Design a 20 L tank for a spraying drone that flies and stands 12° nose down. Datum: midway between the side beams, at mid-height; x right, y back, z up.

- Guide pads on the frame: x ±124.4 and y ±197.4, at z 22. Beam tops: z 30.
- It rests on three load cells at z 42: (±139, -100) and (0, 212).
- Two hold-down hooks, 30 mm wide, at y 0: undersides at z 58, x ±163.5, falling 9° outward. Their stems rise past the shoulders, with inner faces at x ±170. They must stay 1 mm clear.
- Nose cover ends at y -228. The battery starts at y 229, and a hand must reach its handle.
- Filler neck: 90 mm foot with a 67.8 mm spigot, seated at (98, -78, 146).
- Underneath: a 32 mm flat for the pumps' outlet, and a 22 mm hole for a float switch.

It must drain nearly dry and resist pesticides. 20,000 a year.

Between the pads there is room for a belly of 247 × 392 mm, which holds about 13 L. The rest has to sit above the beams, so the tank widens there into shoulders up to about 360 mm wide. Their flat underside rests on the load cells.

Such a hollow, with undercuts all round, suits rotational moulding in HDPE, which also resists the chemicals. The wall is 3 mm and the edges are generously rounded, so that the powder can flow and build up evenly.

The floor falls 10° toward the back in the frame's axes. With the frame 12° nose down, 2° remain toward the front, where the 18 mm outlet sits close to the low point. The front of the floor slopes back to it.

Recesses in the shoulders give the hooks a ledge sloping at the same 9°, 1 mm below them. The shoulders narrow toward the back and reach x ±169 at the front edge of the hooks' stems, which leaves 1 mm. At x ±170 they would clear the stems by 0.2 mm at most. A shallow hollow of 200 mm radius in the top, falling 6° to about z 87 at the back, makes room for the hand at the battery. A raised turret carries the neck. The three openings are cut after moulding.

Standing level, the tank holds about 21.5 L. Nose down, about 1.2 L of air stays trapped under the top behind the neck, so it brims at about 20.3 L. This sets the flat top at z 112: 5 mm lower, the tank would brim at about 19.8 L, 0.2 L short.

CAD program (FreeCAD, mm):

```python
"""Tank."""

import math
import FreeCAD as App
import Part
from FreeCAD import Vector

TANK_WALL, TANK_R, TANK_SEAT, NECK, NECK_D, NECK_TOP = 3, 12, 42, (98, -78), 90, 165
NECK_H = 19
FILL_D = 68
OUTLET_Y, OUTLET_Z, FLOOR_SLANT, OUTLET_D, FLOAT_AT = -115, -94, 10, 18, (0, 70)
TANK_TOP = [((0, 0, 112), (0, 0, 1)), ((0, 0, TANK_SEAT), (0, 0, -1)), ((0, -222, 54), (0, -1, 0.12)), ((0, 226, 54), (0, 1, 0.2)),
            ((179, -140, 54), (1, 0.08, 0.07)), ((180, -150, 54), (1, -1, 0.15)), ((116, 170, 107), (1, 0.07, 0.9))]
TANK_BELLY = [((0, 0, 80), (0, 0, 1)), ((123.5, 0, 30), (1, 0, -0.04)), ((0, -196, 30), (0, -1, -0.05)), ((0, 196, 30), (0, 1, -0.05)),
              ((0, OUTLET_Y, OUTLET_Z), (0, -math.sin(math.radians(FLOOR_SLANT)), -math.cos(math.radians(FLOOR_SLANT)))), ((0, -142, -89), (0, -0.5, -1)), ((120, 100, -60), (1, 0.08, -0.45))]
SCOOP_Y, SCOOP_R, SCOOP_SLANT = -20, 200, 6
LEDGE_X, LEDGE_Z, LEDGE_FALL, TANK_CATCH_W = 157, TANK_SEAT + TANK_R + 4, 9, 30
X, Y, Z = Vector(1, 0, 0), Vector(0, 1, 0), Vector(0, 0, 1)
ALONG_Y = App.Rotation(Z, X, Y, "ZXY")  # sketch z, x; depth y


def cos(degrees):
    return math.cos(math.radians(degrees))


def tan(degrees):
    return math.tan(math.radians(degrees))


FLOOR = App.Placement(Vector(0, OUTLET_Y, OUTLET_Z), App.Rotation(X, -FLOOR_SLANT))


def span(x0, x1, y0, y1, radius=0):
    return [(x0, y0, radius), (x1, y0, radius), (x1, y1, radius), (x0, y1, radius)]


def sketch(corners, z=0):
    """A wire through corners (x, y) or (x, y, radius)."""
    points = [Vector(c[0], c[1], z) for c in corners]
    runs = []
    for k, corner in enumerate(corners):
        tip = points[k]
        a, b = (tip - points[k - 1]).normalize(), (points[(k + 1) % len(points)] - tip).normalize()
        if len(corner) > 2 and corner[2]:
            radius, half = corner[2], math.degrees(a.getAngle(b)) / 2
            runs.append([tip - a * (radius * tan(half)), tip + (b - a).normalize() * (radius * (1 / cos(half) - 1)), tip + b * (radius * tan(half))])
        else:
            runs.append([tip])
    edges = []
    for run, following in zip(runs, runs[1:] + runs[:1]):
        if len(run) == 3:
            edges.append(Part.Arc(*run).toShape())
        if (run[-1] - following[0]).Length > 1e-5:
            edges.append(Part.makeLine(run[-1], following[0]))
    return Part.Wire(edges)


def turned(profile, at):
    """Revolves a profile of (radius, z) or (radius, z, fillet) about the upright axis through at."""
    face = Part.Face(sketch(profile))
    face = face.rotated(Vector(0, 0, 0), X, 90).translated(at)
    return face.revolve(at, Z, 360)


def drill(at, along, d, depth):
    """A cutter that starts 1 mm outside the surface."""
    return Part.makeCylinder(d / 2, depth + 1, at - along, along)


def faceted(facets, radius, inset=0):
    """A block trimmed by the facets and their mirror images, with all edges rounded."""
    block = Part.makeBox(1200, 1200, 1200, Vector(-600, -600, -600))
    for (x, y, z), (a, b, c) in facets:
        for side in (1, -1) if a else (1,):
            normal = Vector(side * a, b, c).normalize()
            waste = Part.makeBox(3000, 3000, 1500, Vector(-1500, -1500, 0))
            waste.Placement = App.Placement(Vector(side * x, y, z) - normal * radius, App.Rotation(Z, normal))
            block = block.cut(waste)
    return Part.makeSolid(block.Solids[0].makeOffsetShape(radius - inset, 1e-4, inter=True))


def tank_body(inset=0):
    r = NECK_D / 2 - inset
    top_z = TANK_TOP[0][0][2]
    tank = faceted(TANK_TOP, TANK_R, inset).fuse(faceted(TANK_BELLY, TANK_R + 8, inset)).removeSplitter()
    under = [f for f in tank.Faces if len(f.Wires) == 2 and abs(f.CenterOfMass.z - TANK_SEAT - inset) < 0.01][0]
    inner = min(under.Wires, key=lambda w: w.BoundBox.XLength)
    tank = tank.makeFillet(3 + inset, inner.Edges)

    scoop = Part.makeCylinder(SCOOP_R + inset, 320, Vector(0, 0, -40))
    scoop.Placement = App.Placement(Vector(0, SCOOP_Y, top_z), App.Rotation(X, -SCOOP_SLANT)) * App.Placement(Vector(0, 0, SCOOP_R), ALONG_Y)
    tank = tank.cut(scoop)  # hollow toward the battery's handle
    hollow = [f for f in tank.Faces if isinstance(f.Surface, Part.Cylinder) and f.Surface.Radius >= SCOOP_R - 1][0]
    tank = tank.makeFillet(7 - inset, hollow.Edges)

    flare, top = inset * tan(14), NECK_TOP - NECK_H - inset
    neck = turned([(0, 60), (r + 17, 60), (r + 15, 120 - flare, 16 - inset), (r + 2 + 1.6 * flare, top, 7 - inset), (0, top)], Vector(*NECK, 0))
    tank = tank.fuse(neck).removeSplitter()
    turret = min([f for f in tank.Faces if isinstance(f.Surface, Part.Cone)], key=lambda f: f.CenterOfMass.z)
    tank = tank.makeFillet(2 + inset, [e for e in turret.Edges if all(v.Z < top_z + 1 for v in e.Vertexes)])

    for turn in (0, 180):
        # ledge for the catch
        half, grow = TANK_CATCH_W / 2 + 8 + inset, (54 + inset) * tan(12)
        recess = Part.makeLoft([sketch(span(-inset, 60, -half, half, 6 + inset), -inset),
                                sketch(span(-inset - grow, 60 + grow, -half - grow, half + grow, 6 + inset + grow), 54)], True, True)
        floor = min(recess.Faces, key=lambda f: f.CenterOfMass.z)
        recess = recess.makeFillet(3 + inset, floor.Edges)
        ledge = App.Placement(Vector(0, 0, 0), App.Rotation(Z, turn)) * App.Placement(Vector(LEDGE_X, 0, LEDGE_Z), App.Rotation(Y, LEDGE_FALL))
        tank = tank.cut(recess.transformed(ledge.toMatrix()))
    return tank


TANK_HOLES = [drill(FLOOR.multVec(Vector(*centre, 0)), FLOOR.Rotation.multVec(Z), d, TANK_WALL + 2) for centre, d in (((0, 0), OUTLET_D), (FLOAT_AT, 22))]
TANK_HOLES.append(drill(Vector(*NECK, NECK_TOP - NECK_H), Vector(0, 0, -1), FILL_D, TANK_WALL + 1))

result = tank_body().cut(tank_body(TANK_WALL))
for cutter in TANK_HOLES:
    result = result.cut(cutter)

Part.show(result)
```
